- Carries a bundle of rubber-covered cables past a frame inside a flooded vehicle.
- Up to five cables, 8 to 14 mm thick, run one above another 222 mm out from the hull's axis. Their centres lie between heights −9 and −68.
- Crews must be able to lift cables out upward without undoing the support.
- It screws flat to the frame with two M5 screws, 249 mm out, at heights −10 and 15.
- A side rail begins 260 mm out.
- A battery up to 208 mm out stands 7.65 mm from the frame's face.
- Load: about 20 N in a 2 g jolt. Seawater to 6,000 m.
- Needed: 48 a year.

With a battery only 7.65 mm from the frame, the support has to be flat. I cut it by laser from 6 mm acetal, which leaves 1.65 mm. Acetal does not corrode, and the 4 mm radii at its corners spare the cables' covers as they are laid in. But the cables run across the plate and bear on the slot's edges at both faces, and square edges there would chafe the covers. So I round the whole outline by 0.5 mm at both faces, by hand after cutting.

The shape is a J. Its back takes the two screws and ends 258 mm out, short of the rail. The slot is 19 mm wide, from 213 to 232, so a 14 mm cable drops in freely. The floor is at −75, just under the lowest cable. The inner lip rises to −4, above the centre of the highest one, and the top stays open so that the cables lift out. Floor and lip are 11 and 10 mm thick, ample for 20 N.

The model, in CadQuery:

```python
"""Cable hook. Screwed to a rib, it carries the cables of one side; they lift out of it."""

import cadquery as cq

LANE = 222                                          # cables run this far out, between the batteries and the side rails
HOOK_T = 6
HOOK_EDGE = 0.5                                     # rounds the outline at both faces, where the cables bear
HOOK_SCREWS = (249, (-10, 15))
CLEAR = {2.5: 2.9, 3: 3.4, 4: 4.5, 5: 5.5, 6: 6.6, 8: 9, 10: 11, 12: 13.5}


y, levels = HOOK_SCREWS
result = (
    cq.Workplane("XY")
    .polyline([
        (y + 9, levels[1] + 9), (LANE + 10, levels[1] + 9), (LANE + 10, -75), (LANE - 9, -75),
        (LANE - 9, -4), (LANE - 19, -4), (LANE - 19, -86), (y + 9, -86),
    ])
    .close()
    .extrude(HOOK_T)
    .edges("|Z").fillet(4)
    .faces("<Z or >Z").edges().fillet(HOOK_EDGE)
    .faces(">Z").workplane(origin=(0, 0, HOOK_T))
    .pushPoints([(y, z) for z in levels])
    .hole(CLEAR[5])
)
```
